Users read a rotor's angle by eye, to 0.2° or better, whichever way it has turned. This is the fixed plate they read against. Positions are from the rotor's axis, with x through the plate's zero.
- Turning scale: 203 mm across, one tick a degree, each fifth tick longer. Its top is 2 mm above the plate's seat.
- Seat: a block 49 mm wide, from 108 to 130 mm radius, with M2 threads at x = 124 mm, y = ±14.5 and ±20.5 mm.
- Gear teeth turn 0.8 mm below the seat's level, out to 103 mm radius.
- Nothing may stand above the plate to hide the ticks.
- 150 °C bake; 60 a year.

A plain pointer on one-degree ticks can't be trusted to 0.2°, so the plate carries a true vernier. Ten divisions span nine degrees, 0.9° each, which reads to 0.1°. They run both ways from the middle, for either direction of turning.

At the scale's edge 0.1° is 101.5 x 0.00175 = 0.18 mm. The ticks are 0.16 mm wide, so neighbouring readings can still be told apart. Every fifth tick is 9 mm long and the others 4 mm, as the eye finds long ticks first.

The plate is laser cut from 2 mm 5052 sheet, engraved 0.3 mm deep and anodised. Its thickness brings its top level with the scale, which avoids parallax. The inner edge has a 102 mm radius, 0.5 mm from the scale. M2 countersunk screws leave the top flat.

The part in build123d (millimetres):

```python
"""Vernier. Ten divisions span nine degrees, each way from the middle."""

from build123d import *

CLEAR = {2: 2.4, 2.5: 2.9, 3: 3.4, 4: 4.5}
SINK = 2.24  # ISO 10642 head over thread diameter
RING_D = 216
PLATE_T = 2
TICK_W = 0.16
TICK_DEEP = 0.3
TICK_L = 4
TICK_LONG = 9
DOT_D = 2
DOT_STEP = 5
VERNIER_IN = 102
VERNIER_OUT = 130
VERNIER_W = 49
VERNIER_STEP = 0.9
VERNIER_DOT = 114
VERNIER_SCREWS = [(124, y) for y in (-20.5, -14.5, 14.5, 20.5)]
VERNIER_DOTS = [Rot(Z=k * VERNIER_STEP) * Pos(VERNIER_DOT, 0) for k in (-10, 10)]
UP = (Align.CENTER, Align.CENTER, Align.MIN)
FLIP = Rot(X=180)


def countersunk(d, depth):
    CounterSinkHole(CLEAR[d] / 2, SINK * d / 2, depth, 90)


def tick_length(k):
    return TICK_L if k % DOT_STEP else TICK_LONG


def vernier_outline(inner):
    with BuildSketch() as outline:
        Rectangle(RING_D, VERNIER_W, align=(Align.MIN, Align.CENTER))
        Circle(VERNIER_OUT, mode=Mode.INTERSECT)
        Circle(inner, mode=Mode.SUBTRACT)
    return outline.sketch


with BuildPart() as plate:
    extrude(vernier_outline(VERNIER_IN), PLATE_T)
    with Locations((0, 0, PLATE_T)):
        with Locations(*VERNIER_SCREWS):
            countersunk(2, PLATE_T)
        with Locations(*VERNIER_DOTS), Locations(FLIP):
            Cone(DOT_D / 2, 0, DOT_D / 2, align=UP, mode=Mode.SUBTRACT)
        for k in range(-10, 11):
            with Locations(Rot(Z=k * VERNIER_STEP) * Pos(VERNIER_IN, 0)):
                Box(2 * tick_length(k), TICK_W, 2 * TICK_DEEP, mode=Mode.SUBTRACT)

result = plate.part
```
